The free hinge on the inner side of a knee brace needs a bearing between its two aluminium halves, running without grease through 120° at every deep bend. Measured along the knee axis from the hinge's leg-side face, the lower half has a 16 mm bore from 2.55 to 7 mm, and its ring ends at 7 mm. The upper half has a 14 mm hub through that bore, and its disc starts at 8 mm. Both discs are 36 mm in diameter. A separate washer covers the leg-side end of the bore. The hinge carries no braking moment, but sideways pushes of the leg try to tip one half against the other. Sweat and splashes reach it. Yearly need: 400.

Two surfaces must be kept apart: hub from bore, and disc from disc. One collared bush does both, which saves a loose washer in the 1 mm gap.

Acetal runs dry on aluminium and doesn't rust. At 400 a year it is turned and bored in one chucking, so that bore and outside are concentric; the flange is faced in the second.

The sleeve is 16.05 mm outside, a light press in the bore, with a tapered lead-in to start it. Its own bore is 14.12 mm, which leaves running play on the hub even when pressing closes it slightly. The flange is 0.97 mm thick, so the discs turn with 0.03 mm to spare. It is 32 mm across, nearly the whole disc, because tipping is resisted best far from the axis.

CAD program (CadQuery, mm):

```python
"""Follower bush."""

import cadquery as cq

WASHER_T = 0.5
RING_T = 7
COLLAR_T = 1
FLANGE_D = 32
FLANGE_T = 2
FOLLOWER_HUB = 14
RING_BORE = 16
RECESS = FLANGE_T + WASHER_T + 0.05


def turned(profile, bore):
    """A piece turned about Z from its outside and its bore, both as (diameter, z) from the lower end."""
    return (
        cq.Workplane("XZ")
        .polyline([(d / 2, z) for d, z in (*profile, *reversed(bore))])
        .close()
        .revolve(360, (0, 0), (0, 1))
    )


result = turned(
    ((RING_BORE - 0.5, RECESS + 0.1), (RING_BORE + 0.05, RECESS + 0.5), (RING_BORE + 0.05, RING_T),
     (FLANGE_D, RING_T), (FLANGE_D, RING_T + COLLAR_T - 0.03)),
    ((FOLLOWER_HUB + 0.12, RECESS + 0.1), (FOLLOWER_HUB + 0.12, RING_T + COLLAR_T - 0.03)),
)
```
